Design the side wall of a small welded aluminium hull that carries instruments on a freshwater lake; each hull has two, so 120 are made a year. Taking the underside of the deck as datum, the bottom sheet's outer face runs straight down for 274 mm at each end, 3,700 mm apart, then slopes in at 45° to a flat keel 3,200 mm long at 524 mm depth, with outside bend radii of 20 mm. An inner floor meets the wall at 424 mm depth, water can stand 243 mm above that floor when the hull heels 10°, and an M20 outlet fitting sits 124 mm down and 1,520 mm from midships, to the left as seen from outside on either wall.

The wall closes the bent bottom sheet, so its outline repeats that sheet's outer face, with 20 mm radii at the four lower corners. It can then stay a flat blank, cut by laser and welded along its edge.

I choose aluminium 5052-H32, which welds to the hull and stands fresh water, 4 mm thick. Taking the full 2.4 kPa over the whole 424 mm between floor and deck gives 2.4 × 0.424² / 8 = 54 N m per metre, or about 20 MPa. That is safe even in metal softened by welding.

The only hole is 20.5 mm, for the outlet fitting. Since the fitting lies to the left on both walls, one blank serves both when turned round.

The part in CadQuery (millimetres):

```python
"""Hull side. Z = 0 lies 76 above the underside of the deck, X = 0 is midships, and the outside faces +Y."""

import cadquery as cq

TUBE = 60
HULL_T = 4
HULL_X = 1850
KEEL_X = 1600
KEEL_Z = -600
CHINE_R = 16
DECK_GAP = 12
DECK_TOP = -TUBE - DECK_GAP
UNDER_DECK = DECK_TOP - HULL_T
OUTLET_X, OUTLET_Z, OUTLET_D = 1520, -200, 20
CHINE_Z = KEEL_Z + HULL_X - KEEL_X
HULL_LINE = [(-HULL_X, UNDER_DECK), (-HULL_X, CHINE_Z), (-KEEL_X, KEEL_Z), (KEEL_X, KEEL_Z), (HULL_X, CHINE_Z), (HULL_X, UNDER_DECK)]


def make_hull_side():
    return (
        cq.Workplane("XZ")
        .polyline(HULL_LINE)
        .close()
        .extrude(HULL_T / 2, both=True)
        .edges("|Y and (not >Z)")
        .fillet(CHINE_R + HULL_T)
        .faces("<Y")
        .workplane(origin=(0, 0, 0))
        .pushPoints([(OUTLET_X, OUTLET_Z)])
        .hole(OUTLET_D + 0.5)
    )


result = make_hull_side()
```
